Please design the pinion that takes a servomotor's torque into the elbow reducer of a robot arm. Measure everything from the motor's flange.

The motor shaft is 22 mm in diameter and 35 long, with a 6 mm key and an M6 thread in its end. The pinion drives three gears at once: module 1, 63 teeth, their axes on an 81 mm circle round the shaft, their teeth from 56.5 to 66.5 mm. A 35 x 52 x 7 lip seal sits in the housing at 9 to 16 mm and has to run on your part; it is fitted first, and the motor goes in through it with the pinion mounted. Behind the seal the passage is 42 mm wide. At 68 mm stands the reducer's face, with a 30 mm hole in its middle.

Torque is 3.8 N m, 11.4 for seconds, at up to 4,230 rpm, in grease. Yearly need: 400.

The centre distance is 40.5 mm, so the pinion has 81 − 63 = 18 teeth, 20 mm over the tips. They are 14 mm long and overlap the gears at both ends. At 11.4 N m the pitch circle carries 1,270 N, or 422 N a mesh. That is about 140 MPa at the tooth root, easy for case-hardened 16MnCr5.

The seal asks for more. At 4,230 rpm its lip runs at 7.8 m/s on the 35 mm hub, so the hub is hardened and ground too. A cone in front of it opens the lip as the motor goes in; the teeth pass through freely. A lip wants 30° to the axis at most; on a 45° cone, which would be shorter, it may fold back or be cut. So the cone stands at 30° between 35 and 31 mm across, with a smooth edge at the hub, rounded to 2 mm. Only below 31 mm, clear of the lip, does it fall away at 45°. The hub's cylinder ends 33.5 mm from the motor's flange, 17.5 mm past the seal.

Between cone and teeth I leave a 15 mm neck, just under the 15.5 mm root circle, where the hob runs out. The 22 mm bore is blind, so a 28.4 mm groove at its end takes the slotting tool's chips. An M6 screw through a 6.6 mm hole draws the bore's floor against the shaft's end, which sets the teeth's position without shims. The hole would let grease into the bore and round the seal to the motor, so a copper sealing washer, 6 x 10 x 1, goes under the screw's head.

CAD program (FreeCAD, mm):

```python
"""J3 pinion. z = 0 is the hub's end, 7 mm in front of the motor's flange; z points away from the motor."""

import math
import FreeCAD as App
import Part
from FreeCAD import Vector

LEAD = 0.5  # lead-in chamfers
J1_SHAFT, J1_KEY = 22, 6
MODULE = 1
J3_PINION = 18
BACKLASH = 0.06  # of the module, off each wheel's tooth
PINION_HUB = 35
PINION_BORE_L = 28
PINION_KEY_L = 24
PINION_HUB_L, PINION_L, PINION_FACE = 35, 61, 14
PINION_SINK_D = 11
PINION_CONE, PINION_CONE_R = 2, 2  # the 30 degree cone that opens the seal's lip: its fall in radius, and its rounded edge at the hub


def profile(points):
    """A closed polyline in the XZ plane; a third number rounds that corner."""
    corners = [Vector(p[0], 0, p[1]) for p in points]
    path = []  # a sharp corner's point, or three points on a rounded one's arc
    for i, p in enumerate(points):
        corner = corners[i]
        if len(p) == 3:
            r = p[2]
            back = (corners[i - 1] - corner).normalize()
            ahead = (corners[(i + 1) % len(corners)] - corner).normalize()
            inward = (back + ahead).normalize()
            half = back.getAngle(ahead) / 2
            setback = r / math.tan(half)
            path.append([corner + back * setback, corner + inward * (r / math.sin(half) - r), corner + ahead * setback])
        else:
            path.append([corner])
    edges = []
    for before, here in zip(path[-1:] + path[:-1], path):
        edges.append(Part.LineSegment(before[-1], here[0]).toShape())
        if len(here) == 3:
            edges.append(Part.Arc(*here).toShape())
    return Part.Face(Part.Wire(edges))


def spun(points, seam=0):
    """An (r, z) profile revolved about z."""
    face = profile(points).rotated(Vector(0, 0, 0), Vector(0, 0, 1), seam)
    return face.revolve(Vector(0, 0, 0), Vector(0, 0, 1), 360)


CLEAR = {3: 3.4, 4: 4.5, 5: 5.5, 6: 6.6, 8: 9, 10: 11, 12: 13.5, 16: 17, 20: 22}


def flank(module, teeth, backlash):
    """(radius, half the tooth's angle) at the root, and at three points up a 20 degree involute."""
    pitch, alpha = module * teeth / 2, math.radians(20)
    base, root, tip = pitch * math.cos(alpha), pitch - 1.25 * module, pitch + module

    def half(r):
        a = math.acos(min(base / r, 1))
        return (math.pi / 2 - backlash) / teeth + math.tan(alpha) - alpha - math.tan(a) + a

    start = base if base > root + 0.05 * module else root
    return [(r, half(r)) for r in (root, start, (start + tip) / 2, tip)]


def toothed(module, teeth, z=0):
    """A spur gear's outline at height z, one tooth on +x."""
    steps, edges = flank(module, teeth, BACKLASH), []
    for k in range(teeth):
        def at(r, angle):
            turn = k * math.tau / teeth + angle
            return Vector(r * math.cos(turn), r * math.sin(turn), z)
        rising, falling = [at(r, -a) for r, a in steps], [at(r, a) for r, a in steps[::-1]]
        if steps[0] != steps[1]:
            edges.append(Part.LineSegment(*rising[:2]).toShape())
        edges += [Part.Arc(*rising[1:]).toShape(),
                  Part.Arc(rising[3], at(steps[3][0], 0), falling[0]).toShape(),
                  Part.Arc(*falling[:3]).toShape()]
        if steps[0] != steps[1]:
            edges.append(Part.LineSegment(*falling[2:]).toShape())
        edges.append(Part.LineSegment(falling[3], at(steps[0][0], math.tau / teeth - steps[0][1])).toShape())
    return Part.Face(Part.Wire(edges))


KEYWAY = {3: 1.4, 4: 1.8, 5: 2.3, 6: 2.8}  # DIN 6885, depth in the hub
PINION_CHIP_R = 14.2


def keyway(bore, key, start, end):
    return Part.makeBox(bore / 2 + KEYWAY[round(key)], key, end - start, Vector(0, -key / 2, start))


def pinion_outside(module, teeth, length, face):
    hub, tip, neck = PINION_HUB / 2, module * (teeth / 2 + 1), module * (teeth / 2 - 1.5)
    cone_end = PINION_HUB_L - 6.5 + PINION_CONE  # from here on it falls at 45 degrees
    cone_start = cone_end - PINION_CONE / math.tan(math.radians(30))
    waist = [(hub, cone_start, PINION_CONE_R), (hub - PINION_CONE, cone_end), (hub - 6.5, PINION_HUB_L), (neck, PINION_HUB_L), (neck, length - face)] if neck < hub else [(hub, length - face)]
    return [(hub - LEAD, 0), (hub, LEAD), *waist, (tip, length - face), (tip, length - LEAD), (tip - LEAD, length)]


def tooth_gaps(module, teeth, start, end):
    blank = Part.makeCylinder(module * (teeth / 2 + 3), end - start, Vector(0, 0, start))
    return blank.cut(toothed(module, teeth, start).extrude(Vector(0, 0, end - start)))


module = MODULE
teeth = J3_PINION
length = PINION_L
face = PINION_FACE
sink = 0

bore, screw = J1_SHAFT / 2, CLEAR[6] / 2
head = [(PINION_SINK_D / 2, length), (PINION_SINK_D / 2, length - sink), (screw, length - sink)] if sink else [(screw, length)]
gear = spun([*pinion_outside(module, teeth, length, face), *head, (screw, PINION_BORE_L), (PINION_CHIP_R, PINION_BORE_L), (PINION_CHIP_R, PINION_KEY_L),
             (bore, PINION_KEY_L), (bore, LEAD), (bore + LEAD, 0)], 180 / teeth)
gear = gear.cut(keyway(J1_SHAFT, J1_KEY, 0, PINION_KEY_L))
gear = gear.cut(tooth_gaps(module, teeth, length - face, length))

result = gear
Part.show(result)
```
